Please design the front half of a finger guard round a short chain drive inside a walking robot. The rear half is a separate part; the two meet on a cranked line through both sprocket centres.

Datum: the small sprocket's axis on the left side plate's inner face; x rearward, y up, z away from the plate. This frame is left-handed, so turn z round in a right-handed model.
- Large sprocket at (35.3, 51.9).
- Pitch radii 16.3 and 24.3 mm. The chain is 6 mm high, and its pins end at z = 14.
- Hubs 20 and 30 mm across run on to z = 19.4 and 22.4.
- The plate has countersunk M4 holes, driven from outside, at (-23.2, -20.1) and (9.3, 78.9).
- Room: x from -30, z up to 22.
- Joint line: upright through the small sprocket's centre up to y = 14, straight from there to (35.3, 32.9), then upright through the large one's centre.

Sprockets and chain are already in place when the guard goes in from the front. No opening may pass a 5 mm probe, yet the chain must be oiled with the guard on. It carries no load but handling. Ten a year.

At ten a year this deep, odd-shaped tray suits filament printing. It prints in PETG on its flat floor, open side up, without supports.

The floor and wall are 2 mm thick, and the wall reaches the plate at 17.4 mm. Inside, the rounds are 22.5 and 31.5 mm in radius, which leaves 3.2 and 4.2 mm outside the chain. The floor clears the chain's pins by about 1.4 mm.

The edge runs through both hub centres, so the hub openings are half-rounds and the guard slides on from the front. They leave 2 mm round each hub. The edge stands back 0.3 mm from the joint line, measured fore and aft (0.14 mm square to its slant), so the halves don't jam.

Two 10 mm wide lugs reach out to the plate's screw holes. Each has a 5 mm hole, 9.5 mm deep, for a brass M4 insert.

A 4 mm hole beside the large sprocket lets an oiler in and stops the 5 mm probe. It lies 2.6 mm inside the centreline of the chain's front run, so the oil meets the link plates' inner edges.

The model, in CadQuery:

```python
"""Upper front guard, floor down as printed.

x runs rearward and y up, as in the brief, but z runs toward the plate: the floor's outside is z = 0, the plate z = 17.4.
The small sprocket's axis is at (-35.3, 34.1), the large one's at (0, 86).
"""

import math
import cadquery as cq

INSERT_D = 5
ANGLE_T = 2
TOWER_D, TOWER_W = 140, 100
TOWER_Z, UPRIGHT_L = 125, 372
TOWER_MID = TOWER_Z + UPRIGHT_L / 2
SIDE_T = 8  # faced to size
SIDE_OUT = TOWER_W / 2 - ANGLE_T
SIDE_IN = SIDE_OUT - SIDE_T
SIDE_BOTTOM, SIDE_TOP = ANGLE_T - UPRIGHT_L / 2, UPRIGHT_L / 2
PILLAR_X = 58.5
LOWER_Z, UPPER_Z = 217, 397
CHAIN_PITCH = 6.35
UPPER_LINKS, LOWER_LINKS, CHAIN_SLACK = 40, 62, 0.2  # the sprockets stand so much nearer than a taut chain lets them
PINION_N = 16
PINION_HUB = 20
WHEEL_N = 24
WHEEL_HUB = 30
PINION_R, WHEEL_R = (CHAIN_PITCH / 2 / math.sin(math.pi / n) for n in (PINION_N, WHEEL_N))
GUARD_Y, GUARD_WALL, GUARD_PINION_R, GUARD_WHEEL_R = 22.6, 2, 22.5, 31.5  # its face toward the tower's middle, and the room round each sprocket
GUARD_SEAM, GUARD_HUB_GAP, OIL_HOLE = 0.6, 2, 4
GUARD_LUG, GUARD_HOLE_DEEP, GUARD_H = 10, 9.5, SIDE_IN - GUARD_Y
GUARD_SCREWS = [(-PILLAR_X, 325), (-26, 424)]  # x from the large sprocket's axis, and height above the ground


def chain_lean(span):
    return math.asin((PINION_R - WHEEL_R) / span)


def chain_run(links, span):
    """How many links lie in each straight run."""
    lean = chain_lean(span)
    return (links - PINION_N * (0.5 + lean / math.pi) - WHEEL_N * (0.5 - lean / math.pi)) / 2


def chain_span(links):
    """The distance between the sprockets for a chain of so many links."""
    span = links * CHAIN_PITCH / 2
    for _ in range(20):
        span = chain_run(links, span) * CHAIN_PITCH / math.cos(chain_lean(span))
    return span - CHAIN_SLACK


UPPER_SPAN, LOWER_SPAN = chain_span(UPPER_LINKS), chain_span(LOWER_LINKS)
MOTOR_DROP = ((UPPER_Z - LOWER_Z) ** 2 + UPPER_SPAN ** 2 - LOWER_SPAN ** 2) / (2 * (UPPER_Z - LOWER_Z))
MOTOR_X, MOTOR_Z = -math.sqrt(UPPER_SPAN ** 2 - MOTOR_DROP ** 2), UPPER_Z - MOTOR_DROP


def chain_room(pinion, wheel, more=0, z=0):
    """The room round both sprockets and the chain's runs, so much larger, from z up."""
    small, large = GUARD_PINION_R + more, GUARD_WHEEL_R + more
    way = math.atan2(wheel[1] - pinion[1], wheel[0] - pinion[0])
    turn = math.acos((small - large) / math.dist(pinion, wheel))

    def rim(centre, r, angle):
        return centre[0] + r * math.cos(angle), centre[1] + r * math.sin(angle)

    return (
        cq.Workplane("XY", origin=(0, 0, z))
        .moveTo(*rim(pinion, small, way + turn))
        .lineTo(*rim(wheel, large, way + turn))
        .threePointArc(rim(wheel, large, way), rim(wheel, large, way - turn))
        .lineTo(*rim(pinion, small, way - turn))
        .threePointArc(rim(pinion, small, way + math.pi), rim(pinion, small, way + turn))
        .close()
        .extrude(GUARD_H)
    )


pinion = (MOTOR_X, MOTOR_Z - TOWER_MID)
wheel = (0, UPPER_Z - TOWER_MID)
screws = [(x, z - TOWER_MID) for x, z in GUARD_SCREWS]
pinion_hole, wheel_hole = PINION_HUB / 2 + GUARD_HUB_GAP, WHEEL_HUB / 2 + GUARD_HUB_GAP

guard = chain_room(pinion, wheel, GUARD_WALL)
for x, y in screws:  # each lug grows from the nearest round of the wall
    cx, cy = min((pinion, wheel), key=lambda centre: math.dist(centre, (x, y)))
    lug = (
        cq.Workplane("XY")
        .center((x + cx) / 2, (y + cy) / 2)
        .slot2D(math.dist((x, y), (cx, cy)) + GUARD_LUG, GUARD_LUG, math.degrees(math.atan2(y - cy, x - cx)))
        .extrude(GUARD_H)
    )
    guard = guard.union(lug)

seam = [
    (pinion[0] - GUARD_SEAM / 2, SIDE_BOTTOM),
    (pinion[0] - GUARD_SEAM / 2, pinion[1] + pinion_hole + GUARD_WALL),
    (wheel[0] - GUARD_SEAM / 2, wheel[1] - wheel_hole - GUARD_WALL),
    (wheel[0] - GUARD_SEAM / 2, SIDE_TOP),
]
front = cq.Workplane("XY").polyline([*seam, (-TOWER_D, SIDE_TOP), (-TOWER_D, SIDE_BOTTOM)]).close().extrude(GUARD_H)
guard = guard.intersect(front).cut(chain_room(pinion, wheel, z=GUARD_WALL))

for centre, r in [(pinion, pinion_hole), (wheel, wheel_hole), ((wheel[0] - WHEEL_R, wheel[1]), OIL_HOLE / 2)]:
    guard = guard.cut(cq.Workplane("XY").moveTo(*centre).circle(r).extrude(GUARD_H))

inserts = cq.Workplane("XY", origin=(0, 0, GUARD_H)).pushPoints(screws).circle(INSERT_D / 2).extrude(-GUARD_HOLE_DEEP)
result = guard.cut(inserts)
```
